- Under a mower's deck, a 72 mm round sleeve with the cutter motor slides up and down by 35 mm. This part guides it at the deck and keeps its wiper ring in place.
- Datum: the deck's underside, on the sleeve's axis.
- The ring, 71 x 2.5, lies in a seat 76.4 mm across and 3 mm deep, open downward.
- Four cored bosses for 3.5 mm screws sit on a 96 mm circle, at 45° to straight ahead. A 2.6 mm pin stands down 3 mm at 42.5 mm radius, 37° right of ahead.
- The deck leaves a round space 93 mm across, plus one 11 mm across at each boss.
- The sleeve's upper guide is 42 mm above; the blade runs 40 to 75 mm below. Side force at the blade: 5.5 N.
- The blade's tip may tilt by 1.5 mm at most.
- Wet clippings and sap. 4,000 a year.

Play decides this part. With a 72.4 mm bore the sleeve has 0.4 mm here and the same at the upper guide, 43.5 mm away. The blade can then tilt by 0.4 / 43.5, or 1.0 mm at 110 mm radius. The screw holes let the collar sit up to 0.15 mm off centre, which makes it 0.55 / 43.5, or 1.4 mm: still within the 1.5 mm, but with little to spare. A collar that swells in wet grass would widen at its bore too and let the blade tilt further, so it is moulded in PBT-GF30, which takes up little water.

The load is small: 5.5 N at the lowest blade position becomes 5.5 x 117 / 43.5 = 15 N on the bore.

A flat plate, 92 mm across and 3 mm thick, closes the ring's seat. Four round ears carry the 3.8 mm screw holes, and a 2.8 mm hole fits over the pin. Below the plate a lip runs on for another 3 mm. Its bore flares by 0.6 mm. The underside is recessed 0.7 mm inside a narrow rim.

The part in build123d (millimetres):

```python
"""Collar."""

import math
from build123d import *

CUT = Mode.SUBTRACT
DRAFT = 1
SLEEVE_R = 36
COLLAR_R, COLLAR_BOLT_R, COLLAR_T, COLLAR_PIN = 46, 48, 3, (42.5, -37)  # the pin: radius, heading
SLEEVE_PLAY = 0.4


def slope(degrees):
    return math.tan(math.radians(degrees))


def polar(r, degrees, centre=(0, 0)):
    return centre[0] + r * math.cos(math.radians(degrees)), centre[1] + r * math.sin(math.radians(degrees))


def outline(points, plane=Plane.XY):
    """A face through points (u, v) or (u, v, corner radius)."""
    with BuildSketch() as sketch:
        with BuildLine():
            Polyline(*[p[:2] for p in points], close=True)
        make_face()
        for u, v, r in (p for p in points if len(p) > 2 and p[2]):
            fillet(sketch.vertices().sort_by_distance((u, v, 0))[0], r)
    face = sketch.face()
    return plane * (face if face.normal_at().Z > 0 else -face)


def peg(x, y, z0, z1, d, draft=0.5):
    """A round boss or pin, d across at z0, that narrows toward z1."""
    plane, tip = Plane((x, y, z0), z_dir=(0, 0, z1 - z0)), d / 2 - abs(z1 - z0) * slope(draft)
    return Solid.make_cone(d / 2, tip, abs(z1 - z0), plane) if draft else Solid.make_cylinder(d / 2, abs(z1 - z0), plane)


def turned(points, arc=360):
    """A section (r, z), revolved about z."""
    return Solid.revolve(outline(points, Plane.XZ), arc, Axis.Z)


bore, ears = SLEEVE_R + SLEEVE_PLAY / 2, [polar(COLLAR_BOLT_R, 45 + 90 * k) for k in range(4)]
with BuildPart() as collar:
    add(turned([(bore, 0), (COLLAR_R, 0), (COLLAR_R - 0.1, -COLLAR_T), (bore + 3.6, -COLLAR_T), (bore + 3, -COLLAR_T - 3), (bore + 0.6, -COLLAR_T - 3), (bore, -COLLAR_T)]))
    add(turned([(bore + 4.2, -COLLAR_T - 0.1), (bore + 4.5, 0.7 - COLLAR_T), (COLLAR_R - 1.8, 0.7 - COLLAR_T), (COLLAR_R - 1.5, -COLLAR_T - 0.1)]), mode=CUT)  # leaves a rim
    add([peg(x, y, 0, -COLLAR_T, 10, DRAFT) for x, y in ears])
    add([*[peg(x, y, 0, -COLLAR_T, 3.8, 0) for x, y in ears], peg(*polar(*COLLAR_PIN), 0, -COLLAR_T, 2.8, 0)], mode=CUT)

result = collar.part
```
